- Closes the hatch over a robot's control board and fuses, and carries its stop button and main switch.
- Datum: centreline x = 0; y runs to the rear.
- Hatch: x = ±78, y = 458 to 532, in a flat 2 mm deck.
- A soft foam gasket lies between; it must be pressed all round to keep rain out.
- In front, a battery door ends at y = 445 and is opened often, so this lid must stay shut without it.
- Antenna bases stand at x = ±101 and beyond.
- The hull's rear lip, under the deck, has M4 threads at y = 543, x = ±29 and ±86.
- The deck itself has M4 threads beside the hatch, at x = ±86, y = 462 and 502.
- Stop button: 16 mm bush, 30 mm head, struck with up to 150 N. Switch: 12 mm bush.
- 60 a year.

A flat sheet would seal where it is screwed and bulge elsewhere. At the rear, four screws reach the hull's lip, and two more hold each side. Along the front there is no room for a row between hatch and battery door, so I turn that edge up by 10 mm; the flange is stiff enough to press the gasket across the width.

The lid is 188 × 103 mm and overlaps the hatch by 11 mm in front, 16 mm at the sides and 18 mm behind. It stays 2 mm from the battery door and 7 mm from the antennas.

I cut it by laser from 1.5 mm 5052-H32, make one bend and powder coat it. A 150 N blow on the button, across the hatch's 74 mm, gives about 130 MPa beside the button's hole; the sheet yields near 190. Button and switch sit 50 mm apart, 3 mm behind the hatch's middle line.

The part in FreeCAD (millimetres):

```python
"""Service lid."""

import math

import FreeCAD as App
import Part
from FreeCAD import Vector

TUB_REAR = 556
DOOR_ROW = (-86, -29, 29, 86)
REAR_LIP_SCREWS = [(x, TUB_REAR - 13) for x in DOOR_ROW]
LID_X = (-94, 94)
DOOR_T = 1.5
DOOR_BEND = 1.5
DOOR_FLANGE = 10
SERVICE_Y = (447, 550)
SERVICE_SCREWS = [(s * DOOR_ROW[-1], y) for s in (-1, 1) for y in (462, 502)]
STOP_AT, SWITCH_AT = (-50, 498), (0, 498)  # centres of the holes for stop button and main switch
CLEAR = {3: 3.4, 4: 4.5, 5: 5.5, 6: 6.6}


def drill(shape, points, diameter, depth):
    """Holes that start at the points and run up from z = 0."""
    return shape.cut([Part.makeCylinder(diameter / 2, depth, Vector(x, y, 0)) for x, y in points])


def flanged_lid(ys, screws):
    """A plate whose edge at the first y is bent up, so that it presses the gasket without screws."""
    front, rear = ys
    outer = DOOR_BEND + DOOR_T
    bend_y = front + outer

    def at(y, z):
        return Vector(LID_X[0], y, z)

    def bend(radius):
        """The quarter circle from the flange to the plate."""
        d = radius * math.sqrt(0.5)
        return Part.Arc(at(bend_y - radius, outer), at(bend_y - d, outer - d), at(bend_y, outer - radius)).toShape()

    section = Part.Wire([
        bend(outer),
        Part.makeLine(at(bend_y, 0), at(rear, 0)),
        Part.makeLine(at(rear, 0), at(rear, DOOR_T)),
        Part.makeLine(at(rear, DOOR_T), at(bend_y, DOOR_T)),
        bend(DOOR_BEND),
        Part.makeLine(at(front + DOOR_T, outer), at(front + DOOR_T, DOOR_FLANGE)),
        Part.makeLine(at(front + DOOR_T, DOOR_FLANGE), at(front, DOOR_FLANGE)),
        Part.makeLine(at(front, DOOR_FLANGE), at(front, outer)),
    ])
    lid = Part.Face(section).extrude(Vector(LID_X[1] - LID_X[0], 0, 0))
    return drill(lid, screws, CLEAR[4], DOOR_T)


part = flanged_lid(SERVICE_Y, SERVICE_SCREWS + REAR_LIP_SCREWS)
rear_corners = [
    e for e in part.Edges
    if abs(e.CenterOfMass.y - SERVICE_Y[1]) < 1e-4 and abs(e.Length - DOOR_T) < 1e-4
]
part = part.makeFillet(7, rear_corners)
part = drill(part, [STOP_AT], 16.2, DOOR_T)
part = drill(part, [SWITCH_AT], 12.2, DOOR_T)

result = part
Part.show(result)
```
